In each terminal of a 400 A fuse switch, a flat conductor leads from the fork that grips the fuse to the bare copper cable. Positions run along it from the fork's inner edge.

- Fork: its flat copper foot, 30 mm wide, lies behind the conductor from 0 to 20 mm. The joint is permanent and carries the full current.
- Fixing: an M5 screw passes through at 23 mm into a steel plate in front.
- Cable clamp: a box, 31 mm wide inside, surrounds the conductor from 37 to 67 mm. It presses the cable against the rear face with 5.8 kN, and the steel plate backs the front.
- Current: 400 A continuously, at 3.5 A/mm² or less in every section.
- Contact faces must stay conductive when warm.

The switch maker needs 120,000 a year.

The narrowest section decides the size. The clamp box is 31 mm wide inside, so I take a 30 mm bar. The screw hole of 5.5 mm leaves 24.5 mm of width. At 3.5 A/mm² that needs 400 / (3.5 × 24.5) = 4.7 mm of thickness, so the bar is 5 mm thick. It then carries 400 / 122.5 = 3.3 A/mm² at the hole and 2.7 A/mm² elsewhere.

It is 68 mm long. That covers the fork's whole 20 mm foot for the joint and reaches 1 mm past the clamp box, so the cable bears on copper over the full length of the box.

The material is ETP copper, for its conductivity. With square ends and one hole, the part is pierced and cropped from flat bar, and only the hole's slug is lost. The bar is welded ultrasonically to the fork. Both are then silver-plated together, so the cable's contact face does not oxidise.

The part in OpenSCAD (millimetres):

```openscad
// Terminal bar. y runs from the fuse's middle: the fork's inner edge, the brief's 0, is at y = 49.
// The rear face, toward fork and cable, is at z = 0.

$fn = 96;

FORK_Y = [49, 69];
TAIL_T = 5;
TAIL_HALF = 15;
TAIL_END = 117;
BOLT_Y = 72;
BOLT_CLEAR = 5.5;
eps = 0.01;

// 150 mm2, and 122 at the screw; its end is welded ultrasonically into the fork
module bar() {
    difference() {
        translate([-TAIL_HALF, FORK_Y[0], 0])
            cube([2 * TAIL_HALF, TAIL_END - FORK_Y[0], TAIL_T]);
        translate([0, BOLT_Y, -eps])
            cylinder(d = BOLT_CLEAR, h = TAIL_T + 2 * eps);
    }
}

bar();
```
